- Job: joins four motors, the fuselage shells and the electronics of a 1.2 kg quadcopter, and cools its speed controller.
- Datum: fuselage axis; positions are (across, up) in mm.
- Motors at (±92, ±92), on the rear: four M3 on a 19 mm circle, with a 7 mm shaft clip in the middle. Each pushes forward with up to 15 N.
- Speed controller, on the rear: M3 on a centred 20 mm square; 4 W for 7 minutes.
- Shells, 48 x 70 mm outside: M3 at (±19.5, 10.5) and (±19.5, -16), 3 mm pegs at (0, ±32.5), M2.5 at (±19, 4.5).
- Battery tray's posts: M3 at (±12.5, 27) and (±12.5, -24).
- Arm covers, 10 mm thick: M2 at 28 and 60 mm inboard of each motor, on a line at 40.5 degrees to the across axis. Pod covers: M2 at 9.5 mm either side of it, square to that line.
- Leads and cooling air pass at (0, 19), 17 x 9.4 mm; (0, -24.5), 14 x 6 mm; (±17.2, -5), 6.5 mm.
- Open air and vibration.
- 150 a year.

Thrust bends each arm, and the controller's heat has to go somewhere, so one aluminium plate does both jobs. 7075-T6 is strong against fatigue. At 6 mm thick and 10 mm wide, an arm has a section modulus of 60 mm³. The bending at its root, 91 mm from the motor, gives 15 x 91/60 = 23 MPa, and the motor moves about 0.3 mm.

The arms are as wide as their covers are thick, so their edges lie in the air and shed heat. The body's edge stands 1.5 mm outside the shells and does the same. The arms end in 26 mm round pads with an 8 mm hole for the shaft clip.

The plate is laser cut with stock and its outline is then milled, since a raw laser edge starts cracks. The necks have 2.5 mm fillets. Lead openings are 1 mm larger all round where a rubber lining goes in. The M3 screws for the front shell and the posts are sunk flush in the rear face.

The part in build123d (millimetres):

```python
"""Frame."""

import math
from functools import cache
from build123d import *

BOTH = (1, -1)
CLEAR = {1.6: 1.8, 2: 2.2, 2.5: 2.7, 3: 3.4}
PEG_Z = 32.5
HALF_W, HALF_H, CORNER = 24, 35, 8
FRAME_T = 6
SHELL_SCREW_Y, SHELL_SCREW_Z = 19.5, (10.5, -16)
TAIL_SCREW_Y = 19
TAIL_SCREW_Z = 4.5
ROTOR_OFFSET, ARM_ANGLE, ARM_T = 92, 40.5, 10
ARM_ROOT = -87
ARM_SCREWS = (-60, -28)
BAND, PAD_R, PAD_HOLE, FRAME_FILLET = 1.5, 13, 8, 2.5
COLLAR_SCREW_R = 9.5
LEAD_SLOT_Z, LEAD_SLOT, SIDE_WAY_Y, SIDE_WAY_Z, SIDE_WAY_D = -24.5, (14, 6), 17.2, -5, 6.5  # ways for air, and for leads with their plugs
GROMMET_T = 1
POWER_Z = 19
POWER_WAY = (17, 9.4)
MOTOR_PCD = 19
ROTORS = [(1, 1, 1, 34.5), (-1, 1, -1, -12), (-1, -1, 1, 92), (1, -1, -1, 85)]
STANDOFF_Y = 12.5
STANDOFF_Z = (27, -24)
STACK_PITCH = 20


def sin(degrees):
    return math.sin(math.radians(degrees))


def cos(degrees):
    return math.cos(math.radians(degrees))


def countersinks(seats, d, depth):
    """Clearance holes with countersinks for ISO 10642 heads."""
    with Locations(*seats):
        CounterSinkHole(CLEAR[d] / 2, 1.12 * d + 0.01, depth, 90)


def square(y, z):
    return [(a * y, b * z) for a in BOTH for b in BOTH]


ARM_TURNS = [90 * (1 - y) + y * z * ARM_ANGLE for y, z, _, _ in ROTORS]
MOTOR_HOLES = [(MOTOR_PCD / 2 * cos(a), MOTOR_PCD / 2 * sin(a)) for a in range(45, 360, 90)]
STACK = square(STACK_PITCH / 2, STACK_PITCH / 2)
STANDOFFS = [(side * STANDOFF_Y, z) for side in BOTH for z in STANDOFF_Z]
SHELL_SCREWS = [(side * SHELL_SCREW_Y, z) for side in BOTH for z in SHELL_SCREW_Z]
FRAME_ARMS = [Location((y * ROTOR_OFFSET, z * ROTOR_OFFSET), turn) for (y, z, _, _), turn in zip(ROTORS, ARM_TURNS)]


def on_arms(points):
    return [tuple((arm * Pos(s, t)).position)[:2] for arm in FRAME_ARMS for s, t in points]


FRAME_M3_CLEAR = on_arms(MOTOR_HOLES)
FRAME_M3_SUNK = STANDOFFS + SHELL_SCREWS
FRAME_M2_CLEAR = on_arms([(s, 0) for s in ARM_SCREWS])
FRAME_M2_TAPPED = on_arms([(0, side * COLLAR_SCREW_R) for side in BOTH])
FRAME_M25_TAPPED = [(side * TAIL_SCREW_Y, TAIL_SCREW_Z) for side in BOTH]
FRAME_TAPPED = {2: FRAME_M2_TAPPED, 2.5: FRAME_M25_TAPPED, 3: STACK}
FRAME_PEGS = [(0, side * PEG_Z) for side in BOTH]


@cache
def frame_outline():
    with BuildSketch() as outline:
        RectangleRounded(2 * (HALF_W + BAND), 2 * (HALF_H + BAND), CORNER + BAND)
        with Locations(*FRAME_ARMS):
            Rectangle(12 - ARM_ROOT, ARM_T, align=(Align.MAX, Align.CENTER))
            Circle(PAD_R)
        necks = [v for v in outline.vertices() for arm in FRAME_ARMS if abs(abs((arm.inverse() * Pos(v)).position.Y) - ARM_T / 2) < 0.01 and (Vector(v) - arm.position).length < 10 - ARM_ROOT]
        fillet(necks, FRAME_FILLET)
        with Locations(*FRAME_ARMS):
            Circle(PAD_HOLE / 2, mode=Mode.SUBTRACT)
        with Locations((0, LEAD_SLOT_Z)):
            SlotOverall(LEAD_SLOT[0] + 2 * GROMMET_T, LEAD_SLOT[1] + 2 * GROMMET_T, mode=Mode.SUBTRACT)
        with Locations((0, POWER_Z)):
            RectangleRounded(*POWER_WAY, 1.8, mode=Mode.SUBTRACT)
        with Locations((SIDE_WAY_Y, SIDE_WAY_Z), (-SIDE_WAY_Y, SIDE_WAY_Z)):
            Circle(SIDE_WAY_D / 2 + GROMMET_T, mode=Mode.SUBTRACT)
    return outline.sketch


@cache
def make_frame():
    # Aluminium, since the frame is also the speed controller's heat sink; its outline is milled, for fatigue
    with BuildPart() as frame:
        extrude(frame_outline(), amount=FRAME_T)
        for points, d in ((FRAME_M3_CLEAR, CLEAR[3]), (FRAME_M2_CLEAR, CLEAR[2]), (FRAME_PEGS, CLEAR[3]), *((holes, d) for d, holes in FRAME_TAPPED.items())):
            with Locations(*points):
                Hole(d / 2)
        countersinks([Pos(y, z, FRAME_T) for y, z in FRAME_M3_SUNK], 3, 2 * FRAME_T)
    return frame.part


result = make_frame()
```
